On each side of a delivery robot a light coil spring presses the drive wheel's arm down. This part closes the spring's upper end and also stops the arm when it rises too far. An 8 mm bolt stands on the spring's axis, and a nut on it holds the part down from above. Heights count from the arm's top face at rest: the spring seats at 50 mm. It is 30 mm outside, of 2.2 mm wire, and pushes with 13 N at rest. The arm has a 17 mm hole round the bolt, and turns on a pivot 157 mm to the side of the bolt's axis and 25 mm above the arm's top face. It must be stopped when it has risen 10.7 mm on the axis, by then tilted 3.9 degrees, with up to 420 N and without a clank. Make it for 3,000 pieces a year.

One turned piece can seat the spring, guide it and be the stop. I choose acetal because it slides on wire and bolt without grease and meets the aluminium arm quietly.

The flange is 34 mm across, 2 mm beyond the spring all round, and 4 mm thick. Under it a nose of 22 mm stands inside the coils, whose bore is 30 - 4.4 = 25.6 mm, so it guides them with 1.8 mm of air.

The nose is 38.5 mm long and ends 11.5 mm above the resting arm. The tilted arm meets its edge first, about 0.7 mm earlier than the axis, which comes within 0.1 mm of the 10.7 mm asked for. Its tip is 21 mm across and the arm's hole 17 mm, but it doesn't land on the whole ring between them. The arm comes up tilted, and its hole has by then moved 25 sin 3.9° - 157 (1 - cos 3.9°) = 1.3 mm away from the pivot. So the tip's far edge lands first, where only 10.5 - 8.5 - 1.3 = 0.7 mm of it overlaps the arm. At acetal's yield of about 65 MPa, 420 N need 6.5 mm². The crescent beside the hole offers that over its outer 1.35 mm, once the edge is pressed in by 1.35 tan 3.9° = 0.09 mm. The stop holds, but its edge keeps a small flat, and under the full load the arm rises to about 10.9 mm, 0.2 mm more than asked. The nose must become 0.2 mm longer, 38.7 mm: the arm then touches it at 10.6 mm and stops at 10.7 mm under the full load. The bore is 8.2 mm, free on the bolt.

The model, in FreeCAD:

```python
"""Spring cap. Seats and guides the spring; its nose is the bump stop. z = 0 is the flange's underside, 50 mm above the resting arm."""

import FreeCAD as App
import Part
from FreeCAD import Vector

SPRING_CAP = (34, 4, 22, 38.5)  # flange, its thickness, nose, its length


def turned(points):
    """A section (r, z), revolved about z."""
    corners = [Vector(r, 0, z) for r, z in points]
    face = Part.Face(Part.makePolygon(corners + corners[:1]))
    return face.revolve(Vector(0, 0, 0), Vector(0, 0, 1), 360)


SPRING_CAP_BORE = 8.2
SPRING_CAP_PROFILE = [(SPRING_CAP[2] - 1, -SPRING_CAP[3]), (SPRING_CAP[2], 1 - SPRING_CAP[3]), (SPRING_CAP[2], 0), (SPRING_CAP[0], 0), (SPRING_CAP[0], SPRING_CAP[1])]

bore = SPRING_CAP_BORE / 2
result = turned([(bore, -SPRING_CAP[3]), *((d / 2, z) for d, z in SPRING_CAP_PROFILE), (bore, SPRING_CAP[1])])
Part.show(result)
```
